Housing of a variable vane pump that hangs on its motor; 400 a year. Datum: centre of the motor's face, Z toward the pump's cover, Y up.

- Motor: recess 82.6 × 7; two M10 threads at Y ±53.2.
- Shaft: bush 23 × 25 ending at Z 62; seal 30 × 7 at the motor end.
- Pump cartridge: 75.9 across, Z 62 to 97.5; pin 5 at radius 24, 9°. Its ports: suction (-23, -13), delivery (-24, 8).
- Cover: 85 square, joint at Z 110, spigot 76, M8 screws at ±32.
- Pipes at X -32, Z 45: 1/2 inch below, 1/4 above. Drain: 1/4, upward, X -68, Z 79.75.
- At Z 79.75: M12 thrust screw above, 7.4 kN, and M6 keeper screw below, both at X 1; M8 flow screw, right; left, a 28 mm plunger and 30 mm spring seat, stopped at X -80.5, under a cap at X -100 with four M6 screws at Y ±17.5, Z 66.25 and 93.25.
- Delivery 95 bar; cartridge space and drain 0.5 bar.

Flange, chamber, spring housing and port bosses point in five directions, so I cast them in one piece. Grey iron in sand suits 400 a year, damps noise and machines well. The mould parts through the shaft's axis with 1° draft, a core forms the chamber, and milled faces carry 2.5 mm of stock.

The 76 mm chamber sees only drain pressure, so its wall may thin to 4.5 mm. Delivery pressure stays in a short 12 mm drilling between cartridge and upper port, with an O-ring seat at the chamber floor.

The thrust screw's boss rises to Y 51, which leaves 13 mm of iron for the M12 thread above the chamber.

On the left, the bore steps from 30 to 28 mm at X -80.5, and that step stops the spring seat. Chamfered mouths lead in the seal, the bush, the cover and the seat's O-ring. A 6 mm way beside the bush drains the seal.

The part in CadQuery (millimetres):

```python
"""Pump body. Origin and axes are the brief's, but the names of directions take the cover's end as the top:
UP is +Z, toward the cover, and BACK is +Y, which is up on the mounted pump."""

import math
import cadquery as cq

# threads: diameter, core
M6 = (6, 5)
M8 = (8, 6.8)
M12 = (12, 10.2)
G14 = (13.157, 11.8)
G12 = (20.955, 19)
UP, DOWN, RIGHT, LEFT, BACK, FRONT = (0, 0, 1), (0, 0, -1), (1, 0, 0), (-1, 0, 0), (0, 1, 0), (0, -1, 0)
SPIGOT_D = 82.55
SPIGOT_H = 6.3
EAR_PITCH = 106.4
EAR_R = 12.5
EAR_T = 12
HEAD, HEAD_R, HEAD_Z, JOINT_Z, BOLT_PITCH, NECK_D = 85, 10, 26, 110, 64, 56
PORT_X, PORT_Z, PAD_Y, EAR_SEAT_Y = -32, 45, 51, 42
INTAKE, DELIVERY = (-23, -13), (-24, 8)
DRAFT, STOCK = 1, 2.5  # of the castings
CHAMBER_D, CHAMBER_Z, PLATE_T = 76, 62, 10
GAP = 15.5
RING_Z = CHAMBER_Z + PLATE_T + GAP / 2
RING_D = 68
THROW = 2
SKEW = 9
DOWEL_R = 24
DOWEL_D = 5
BUSH_D = 23
BUSH_L = 25
SEAL_D = 30
OIL_WAY_D, OIL_WAY_R = 6, 13  # beside the bush, on its unloaded side: joins the spaces at its two ends
COVER_BOLTS = [(x * BOLT_PITCH / 2, y * BOLT_PITCH / 2) for x in (-1, 1) for y in (-1, 1)]
CAP_X = -100
CAP_H = 48
CAP_W = 40
CAP_BOLTS = [(z * 13.5, y * 17.5) for z in (-1, 1) for y in (-1, 1)]
LEAK_X, LEAK_Y, LEAK_SEAT, FLOW_SEAT = -68, 28, 26, 28
SPRING_BORE = 28
NOSE_L = 7
CUP_FLOOR = 4
SPRING_L = 39
SEAT_BORE = 30
SET_IN = 1.5  # further in, at 82 bar, the seat meets a step in the bore
PLUNGER_X = THROW - RING_D / 2
FLOW_L, FLOW_NUT = 20, 6.5  # the flow screw's length under its head, and the height of its nut
FLOW_HEAD = FLOW_NUT + THROW  # head and nut come home on the body when the ring is centred
FLOW_X = THROW + RING_D / 2 + FLOW_L - FLOW_HEAD
SPRING_X = PLUNGER_X - NOSE_L - CUP_FLOOR
SEAT_X = SPRING_X - SPRING_L
PORT_DEPTH = 11
POINT = 1 / (2 * math.tan(math.radians(59)))  # height of a drill's point, in diameters
PIPE_ENGAGE = 11
RING_SEAT_H = 1.35


def polar(r, angle):
    return r * math.cos(math.radians(angle)), r * math.sin(math.radians(angle))


def seat(at, way):
    """A workplane whose z points along way."""
    return cq.Workplane(cq.Plane(at, normal=way))


def flat(at, way, d, depth):
    """A hole with a flat floor."""
    return [cq.Solid.makeCylinder(d / 2, depth, cq.Vector(*at), cq.Vector(*way))]


def drilled(at, way, d, depth):
    """A hole that ends in the drill's point."""
    end = cq.Vector(*at) + cq.Vector(*way) * depth
    return flat(at, way, d, depth) + [cq.Solid.makeCone(d / 2, 0, d * POINT, end, cq.Vector(*way))]


def tapped(at, way, thread, depth, drill_depth):
    d, core = thread
    return drilled(at, way, core, drill_depth) + flat(at, way, d, depth)


def reamed(at, way, d, depth):
    return drilled(at, way, round(d - 0.2, 1), depth + 1) + flat(at, way, d, depth)


def bored(at, way, d, depth, lead):
    """A seat with a lead-in for what is pushed into it."""
    mouth = d + 2 * lead * math.tan(math.radians(30))
    return flat(at, way, d, depth) + [cq.Solid.makeCone(mouth / 2, d / 2, lead, cq.Vector(*at), cq.Vector(*way))]


def drafted(x0, x1, z0, z1, height, radius=0):
    """A block of the body casting, drawn both ways from the parting plane y = 0."""
    block = (
        cq.Workplane("XZ")
        .center((x0 + x1) / 2, (z0 + z1) / 2)
        .rect(x1 - x0, z1 - z0)
        .extrude(height, both=True, taper=DRAFT)
    )
    if radius:
        block = block.edges("|Z").filter(lambda e: abs(e.Center().y) > 1).fillet(radius)
    return block


def waist(d, z0, z1, radius):
    """A round neck between two walls, with a fillet at each end."""
    r, wall = d / 2, d / 2 + radius
    bulge = radius * (1 - math.sqrt(0.5))
    return (
        cq.Workplane("XZ")
        .moveTo(0, z0 - 1)
        .lineTo(wall, z0 - 1)
        .lineTo(wall, z0)
        .threePointArc((r + bulge, z0 + bulge), (r, z0 + radius))
        .lineTo(r, z1 - radius)
        .threePointArc((r + bulge, z1 - bulge), (wall, z1))
        .lineTo(wall, z1 + 1)
        .lineTo(0, z1 + 1)
        .close()
        .revolve(360, (0, 0), (0, 1))
    )


def blended(casting, block, radius):
    """The casting joined with a block, with a fillet along the seam between them."""
    joined = casting.union(block)
    old = cq.Compound.makeCompound(casting.edges().vals() + block.edges().vals())

    def on_seam(edge):
        return cq.Vertex.makeVertex(*edge.positionAt(0.5).toTuple()).distance(old) > 0.01

    return joined.edges().filter(on_seam).fillet(radius)


def boss(x, d, y):
    """A drafted round boss on the +Y side of the casting, the top of the mounted pump."""
    return seat((x, 0, RING_Z), BACK).circle(d / 2).extrude(y + STOCK, taper=DRAFT)


def flange_blank():
    """The spigot's flange with its two ears, and lines tangent to both."""
    r, ear_y = SPIGOT_D / 2 + 5, EAR_PITCH / 2
    angle = math.degrees(math.asin((r - EAR_R) / ear_y))
    x, y = polar(r, angle)
    ear_x, rise = polar(EAR_R, angle)
    return (
        cq.Workplane("XY", origin=(0, 0, -STOCK))
        .moveTo(x, -y)
        .threePointArc((r, 0), (x, y))
        .lineTo(ear_x, ear_y + rise)
        .threePointArc((0, ear_y + EAR_R), (-ear_x, ear_y + rise))
        .lineTo(-x, y)
        .threePointArc((-r, 0), (-x, -y))
        .lineTo(-ear_x, -ear_y - rise)
        .threePointArc((0, -ear_y - EAR_R), (ear_x, -ear_y - rise))
        .close()
        .extrude(EAR_T + 2 * STOCK)
        .intersect(drafted(-60, 60, -STOCK, EAR_T + STOCK, 70))
    )


def body_casting():
    casting = drafted(-HEAD / 2 - 0.3, HEAD / 2 + 0.3, HEAD_Z, JOINT_Z + 10, HEAD / 2, HEAD_R)
    port_block = drafted(PORT_X - 22, PORT_X + 16, PORT_Z - 16, PORT_Z + 21, PAD_Y + STOCK, 3)
    casting = blended(casting, port_block, 2)
    flow_boss = seat((0, 0, RING_Z), RIGHT).circle((FLOW_SEAT - 2) / 2).extrude(FLOW_X + 10)  # flow screw boss
    casting = blended(casting, flow_boss, 2)
    spring_neck = waist(36, HEAD / 2, -LEAK_X + 4, 2).rotate((0, 0, 0), (0, 1, 0), -90).translate((0, 0, RING_Z))
    casting = casting.union(spring_neck)
    casting = casting.union(
        drafted(CAP_X - 10, LEAK_X - 3.5, RING_Z - CAP_W / 2, RING_Z + CAP_W / 2, CAP_H / 2, 4)
    )  # spring housing
    # drain and thrust screw bosses
    casting = casting.union(boss(LEAK_X, LEAK_SEAT - 2, LEAK_Y))
    casting = blended(casting, boss(THROW / 2, 31, PAD_Y), 2)
    return (
        casting.union(flange_blank())  # flange
        .union(waist(SPIGOT_D + 2 * STOCK, -20, 0.5 - STOCK, 2))
        .union(waist(NECK_D, EAR_T + STOCK - 0.5, HEAD_Z + 0.5, 4))
        .intersect(drafted(CAP_X - STOCK, FLOW_X + STOCK, -SPIGOT_H - STOCK, JOINT_Z + STOCK, 70))
    )


OIL_WAY = polar(OIL_WAY_R, 90 + SKEW)
BODY_CUTS = [  # chamber, seats, passages and threads
    *bored((0, 0, JOINT_Z), DOWN, CHAMBER_D, JOINT_Z - CHAMBER_Z, 1.5),
    *drilled((*OIL_WAY, CHAMBER_Z), DOWN, OIL_WAY_D, BUSH_L + 4),
    *drilled((0, 0, CHAMBER_Z), DOWN, BUSH_D - 0.5, CHAMBER_Z - 12),
    *bored((0, 0, CHAMBER_Z), DOWN, BUSH_D, BUSH_L, 0.8),
    *drilled((*INTAKE, CHAMBER_Z), DOWN, 16, CHAMBER_Z - PORT_Z + 4),  # suction to the lower kidney
    *drilled((*DELIVERY, CHAMBER_Z), DOWN, 12, CHAMBER_Z - PORT_Z + 4),
    *flat((*DELIVERY, CHAMBER_Z), DOWN, 16, RING_SEAT_H),  # delivery from the upper kidney, and its O-ring
    *reamed((*polar(DOWEL_R, SKEW), CHAMBER_Z), DOWN, DOWEL_D - 0.01, 6),
    *[c for x, y in COVER_BOLTS for c in tapped((x, y, JOINT_Z), DOWN, M8, 17, 21)],
    *flat((0, 0, -SPIGOT_H), UP, SEAL_D - 3, 20),
    *bored((0, 0, -SPIGOT_H), UP, SEAL_D, 8, 1),
    *[c for s in (-1, 1) for c in drilled((0, s * EAR_PITCH / 2, 0), UP, 11, EAR_T + 3)],
    *tapped((PORT_X, PAD_Y, PORT_Z), FRONT, G14, PORT_DEPTH, PAD_Y - 4),
    *tapped((THROW / 2, PAD_Y, RING_Z), FRONT, M12, 18, 21),
    *tapped((LEAK_X, LEAK_Y, RING_Z), FRONT, G14, PORT_DEPTH, 22),
    *tapped((PORT_X, -PAD_Y, PORT_Z), BACK, G12, PIPE_ENGAGE + 4, PAD_Y - 13),
    *tapped((THROW / 2, -HEAD / 2, RING_Z), BACK, M6, 7, 9),
    *tapped((FLOW_X, 0, RING_Z), LEFT, M8, 13, 16),
    *bored((CAP_X, 0, RING_Z), RIGHT, SEAT_BORE, SEAT_X + SET_IN - CAP_X, 2),
    *flat((CAP_X, 0, RING_Z), RIGHT, SPRING_BORE, PLUNGER_X - 2 - CAP_X),
    *[c for z, y in CAP_BOLTS for c in tapped((CAP_X, y, RING_Z + z), RIGHT, M6, 12, 15)],
]

body = body_casting()
for at, way in (((0, 0, JOINT_Z), UP), ((0, 0, -SPIGOT_H), DOWN), ((CAP_X, 0, 0), LEFT)):
    body = body.cut(seat(at, way).rect(300, 300).extrude(10))  # milled faces
body = body.cut(seat((FLOW_X, 0, RING_Z), RIGHT).circle(FLOW_SEAT / 2).extrude(10))
body = body.cut(cq.Workplane("XY", origin=(0, 0, -10)).circle(75).circle(SPIGOT_D / 2).extrude(10))
for way in (1, -1):
    # port faces and thrust boss
    body = body.cut(cq.Workplane("XY").box(120, 10, 80).translate((0, way * (PAD_Y + 5), RING_Z - 20)))
    # seats of the flange bolts
    body = body.cut(
        cq.Workplane("XY", origin=(0, way * (EAR_SEAT_Y + 15), EAR_T)).box(80, 30, 5, centered=(True, True, False))
    )
body = body.cut(seat((LEAK_X, LEAK_Y, RING_Z), BACK).circle(LEAK_SEAT / 2).extrude(10))

result = cq.Workplane(obj=body.val().cut(*BODY_CUTS).clean())
```
